At each end of a reducer's crank, something must fill the 1.5 mm between an eccentric's end face and the cone of a taper bearing, and keep the eccentric's roller set from wandering out. About the crank's axis, the journal is 16.01 mm in diameter; the eccentric is 26 mm, set 1.5 mm off centre, with 5 mm rollers round it in a cage of 27.2 mm bore; and the disc bore outside them comes as near as 16.5 mm radius. It turns with the crank at 600 rpm in grease, passes up to 2.2 kN of axial thrust, and its faces are rubbed by the roller cage; 30,000 are needed a year.

Flat, hard and parallel is all this piece has to be, so it is blanked from hardened spring steel strip in a compound die and ground on both faces to 1.5 mm. At 30,000 a year the die is worth having, and the hard face stands up to the rubbing cage.

The 16.2 mm bore slips over the journal with about 0.1 mm a side. The outside is 31 mm. That keeps it 1 mm inside the nearest edge of the orbiting disc bore, yet it still overlaps the cage all round: by 0.4 mm on the thrown side and by 3.4 mm opposite.

The eccentric bears on roughly 300 mm², so 2.2 kN gives about 7 MPa. Both faces are alike, and it can't be fitted the wrong way round.

CAD program (CadQuery, mm):

```python
"""Thrust washer."""

import cadquery as cq

WASHER_T = 1.5
WASHER_OD = 31
WASHER_BORE = 16.2
outer = WASHER_OD
bore = WASHER_BORE
thickness = WASHER_T

result = (
    cq.Workplane("XY")
    .circle(outer / 2)
    .circle(bore / 2)
    .extrude(thickness)
)
```
